Please design the hub that joins two belt sprockets at the front of a tracked robot, so that one belt drives the other. Measure z outward from the side frame's inner face.

It turns on a fixed 50 mm stub, in two 50 x 65 x 7 bearings at z 16–23 and 81–88. A circlip on the stub follows at z 88. Both sprockets are 20 thick with a 76 bore and four 6.6 holes on a 90 circle; they sit at z 18–38 and 86–106. Between them a split acetal ring, 10 wide with a 72.6 bore, runs on your hub at z 62–72. While it is being fitted, it sits 5.5 further out. The plate behind that ring has a 108 opening.

A landing puts 2.7 kN on either sprocket, and 60 N m may pass between the two. Expect mud and water. We need four a year.

Two sprockets, two bearings and a running ring must share one axis, so I make the hub in one piece, turned from 6061-T6. At four a year, bar stock, a lathe and a mill for the flange holes are enough.

The ends are 75.95 in diameter and centre the sprockets. Between them a 104 body gives each sprocket a face and takes M6 threads on the 90 circle, with 4 mm of metal outside them. It passes the 108 opening.

A groove turns the body's middle into a 72 waist, from z 46 to 78. What remains is two 8 mm flanges, enough for the threads. The waist is wide because the ring needs to reach z 77.5 during fitting.

The bearing seats are 64.98, a light press. The bore between them is 61, which leaves a shoulder for each outer ring and a 5.5 mm wall under the waist. Beyond the outer bearing it opens to 67, so the circlip can be reached. At 60 N m each screw carries 60 / 0.045 / 4 = 333 N. Sixteen 9 mm holes lighten each flange.

Nothing on the hub keeps mud and water from the bearings, so buy both with rubber seals on each side (61810-2RS).

The model, in FreeCAD:

```python
"""Double hub."""

import math
import FreeCAD as App
import Part
from FreeCAD import Vector

PILOT = 0.05  # play of a spigot in its bore
TIGHT = 0.02


def cos(angle):
    return math.cos(math.radians(angle))


def sin(angle):
    return math.sin(math.radians(angle))


def polar(r, angle):
    return r * cos(angle), r * sin(angle)


def circle(d, count, start=0):
    return [polar(d / 2, start + 360 * k / count) for k in range(count)]


SPROCKET_T = 20
WHEEL_Y = 222
FLIPPER_Y = 290
FRONT_BORE, FRONT_SCREWS = 76, circle(90, 4, 45)
HULL_HALF = 194


def holes(part, d, spots, z0, z1):
    return part.cut([Part.makeCylinder(d / 2, z1 - z0, Vector(x, y, z0)) for x, y in spots])


def groove(part, d, z, width):
    """Cuts a groove round a turned piece, down to d."""
    ring = Part.makeCylinder(d, width, Vector(0, 0, z)).cut(Part.makeCylinder(d / 2, width, Vector(0, 0, z)))
    return part.cut(ring)


def turned(outside, inside, edge=0.5):
    """Half a section for revolve. Each side reads: start z, then (diameter, up to z) for each step. Outer corners are chamfered as lead-ins."""
    def corners(steps):
        starts = [steps[0], *(z for _, z in steps[1:])]
        return [Vector(d / 2, 0, z) for (d, end), start in zip(steps[1:], starts) for z in (start, end)]

    ring, points = corners(outside) + corners(inside)[::-1], []
    for a, b, c in zip(ring[-1:] + ring, ring, ring[1:] + ring[:1]):
        broken = (b - a).cross(c - b).y < 0 and min((b - a).Length, (c - b).Length) > 2.4 * edge
        points += [b + (a - b).normalize() * edge, b + (c - b).normalize() * edge] if broken else [b]
    return Part.Face(Part.makePolygon(points + points[:1]))


STUB_BEARINGS = (16, 81)
HUB_FACES, HUB_FLANGE, HUB_WAIST = (WHEEL_Y + SPROCKET_T / 2 - HULL_HALF, FLIPPER_Y - SPROCKET_T / 2 - HULL_HALF), 8, 72


def make_double_hub():  # carries both belt sprockets; z = 0 on the side frame's inner face
    start, (inner, outer) = STUB_BEARINGS[0], HUB_FACES
    section = turned((start, (FRONT_BORE - PILOT, inner), (104, outer), (FRONT_BORE - PILOT, outer + SPROCKET_T)),
                     (start, (65 - TIGHT, start + 7), (61, STUB_BEARINGS[1]), (65 - TIGHT, STUB_BEARINGS[1] + 7), (67, outer + SPROCKET_T)))
    hub = section.revolve(Vector(0, 0, 0), Vector(0, 0, 1), 360)
    hub = groove(hub, HUB_WAIST, inner + HUB_FLANGE, outer - inner - 2 * HUB_FLANGE)
    hub = holes(hub, 6, FRONT_SCREWS, inner, outer)
    hub = holes(hub, 9, [spot for start in (-27, -9, 9, 27) for spot in circle(90, 4, start)], inner, outer)
    return hub


result = make_double_hub()
Part.show(result)
```
